In a servo's gear train this shaft carries a 1.2 mm thick wheel and drives the next one, at 5,460 rpm and up to 0.14 N m. Taking the lower bearing's thrust face as zero, the carried wheel sits from 0 to 1.2 mm; the driven wheel (50 teeth, module 0.3, 25 degrees, shift -0.66) lies 8.8 mm to the side from 1.4 to 2.9 mm and must turn 5.56 times slower. Greased bronze bearings with 2.00 mm bores reach from 0 down to -1.2 mm, where a fixed face lies, and from 3.1 up to 4.0 mm, where another shaft's end comes as low as 4.1 mm; 1,200 shafts are required a year.

Nine teeth give the ratio. With their root at 2.25 mm there is no room for a separate shaft through the pinion, so teeth and journals are one piece.

The toothed part is 3.0 mm long, which leaves 0.1 mm of end play. Its lower 1.2 mm is topped to 3.06 mm, and the carried wheel is pressed onto that; the same teeth transmit the torque. The remaining 1.8 mm has full teeth, 3.51 mm across, and overlaps the 1.5 mm driven wheel.

The journals are ground to 1.98 mm, 1.1 mm long below and 0.9 mm above, so neither touches what lies beyond its bearing.

The tooth force is 0.14 / 0.00135 = 104 N. The shaft is hobbed from 420 stainless and hardened for the teeth and for wear in the bronze.

The model, in FreeCAD:

```python
"""First pinion. Its Z = 0 is the lower bearing's thrust face; the heights named _Z count from the servo's base, 23.1 mm below that face."""

import math
import FreeCAD as App
import Part
from FreeCAD import Vector

STAGE_2 = (0.3, 9, 50, 0.5, -0.66)  # module, pinion teeth, wheel teeth, pinion's shift, wheel's shift; the shifts suit centres 8.8 mm apart
PRESSURE_ANGLE, BACKLASH = 25, 0.012  # each tooth is so much thinner
PINION_ADDENDUM, STUB_ADDENDUM = 0.85, 0.1  # modules; the stub is the topped end that is pressed into the wheel
FILLET_H, FILLET_W = 0.45, 0.3  # of the teeth's roots, in modules
END_PLAY = 0.1
FACE_GAP = 0.2
WHEEL_1_Z = 23.1
WHEEL_1_T = 1.2
WHEEL_2_T = 1.5
WHEEL_2_Z = WHEEL_1_Z + WHEEL_1_T + FACE_GAP
JOURNAL_D = 2
JOURNAL_PLAY = 0.02
SMALL_LEAD_IN = 0.1
DECK_INSERT_L = 1.2
BRIDGE_ARCH_Z = WHEEL_2_Z + WHEEL_2_T + FACE_GAP
BRIDGE_STEP_Z = 27.1


def polar(r, angle):
    return Vector(r * math.cos(math.radians(angle)), r * math.sin(math.radians(angle)), 0)


def turned(*points):
    """A round piece, from the (diameter, z) pairs of its half section."""
    half = [Vector(d / 2, 0, z) for d, z in points]
    return Part.Face(Part.makePolygon(half + half[:1])).revolve(Vector(0, 0, 0), Vector(0, 0, 1), 360)


def tip_d(module, teeth, shift, addendum=1):
    return module * (teeth + 2 * shift + 2 * addendum)


def root_d(module, teeth, shift):
    return module * (teeth + 2 * shift - 2.5)


def flank(module, teeth, shift, outside, thinning):
    """One involute flank from the root's fillet to the tip, as (radius, degrees from the tooth's middle)."""
    a = math.radians(PRESSURE_ANGLE)
    base, start = module * teeth * math.cos(a) / 2, root_d(module, teeth, shift) / 2 + FILLET_H * module
    half = (math.pi / 2 + 2 * shift * math.tan(a) - thinning / module) / teeth + math.tan(a) - a
    rolls = [(r, math.sqrt(max((r / base) ** 2 - 1, 0))) for r in (start + (outside / 2 - start) * k / 4 for k in range(5))]
    return [(r, math.degrees(half - t + math.atan(t))) for r, t in rolls]


def toothed(module, teeth, shift, outside, thinning):
    """The outline of a gear, with a tooth on +X."""
    side, pitch, root = flank(module, teeth, shift, outside, thinning), 360 / teeth, root_d(module, teeth, shift) / 2
    (start, waist), (tip, land) = side[0], side[-1]
    spread = math.degrees(FILLET_W * module / root)
    foot = [(root, waist + spread), (root + 0.3 * FILLET_H * module, waist + 0.35 * spread), (start, waist)]
    edges = []
    for at in (k * pitch for k in range(teeth)):
        for way in (-1, 1):
            edges.append(Part.Arc(*[polar(r, at + way * w) for r, w in foot]).toShape())
            involute = Part.BSplineCurve()
            involute.interpolate([polar(r, at + way * w) for r, w in side])
            edges.append(involute.toShape())
        edges.append(Part.Arc(polar(tip, at - land), polar(tip, at), polar(tip, at + land)).toShape())
        edges.append(Part.LineSegment(polar(root, at + waist + spread), polar(root, at + pitch - waist - spread)).toShape())
    return Part.Face(Part.Wire(Part.sortEdges(edges)[0]))


def pinion_d(stage):
    return tip_d(stage[0], stage[1], stage[3], PINION_ADDENDUM)


def stub_d(stage):
    return tip_d(stage[0], stage[1], stage[3], STUB_ADDENDUM)


def pinion_teeth(stage):
    return toothed(stage[0], stage[1], stage[3], pinion_d(stage), BACKLASH)


def pinion(stage, length, stub, bore, below, above):
    """Teeth from 0 to length, and a journal beyond each end. The teeth are topped to a stub at the lower end, or, if stub is negative, the upper."""
    end, way = (0, 1) if stub > 0 else (length, -1)
    top, outside, journal, c = stub_d(stage), 2 * pinion_d(stage), bore - JOURNAL_PLAY, SMALL_LEAD_IN
    teeth = pinion_teeth(stage).extrude(Vector(0, 0, length))
    topping = turned((top - 2 * c, end), (top, end + way * 2 * c), (top, end + stub), (outside, end + stub), (outside, end))
    topping.rotate(Vector(0, 0, 0), Vector(0, 0, 1), 180 / stage[1])  # its seam lies between two teeth
    shaft = Part.makeCylinder(journal / 2, below + length + above, Vector(0, 0, -below))
    shaft = shaft.makeChamfer(c, [e for e in shaft.Edges if isinstance(e.Curve, Part.Circle)])
    return teeth.cut(topping).fuse(shaft)


PINION_1 = (STAGE_2, BRIDGE_ARCH_Z - END_PLAY - WHEEL_1_Z, WHEEL_1_T, JOURNAL_D, DECK_INSERT_L - END_PLAY, BRIDGE_STEP_Z - BRIDGE_ARCH_Z)

result = pinion(*PINION_1)
Part.show(result)
```
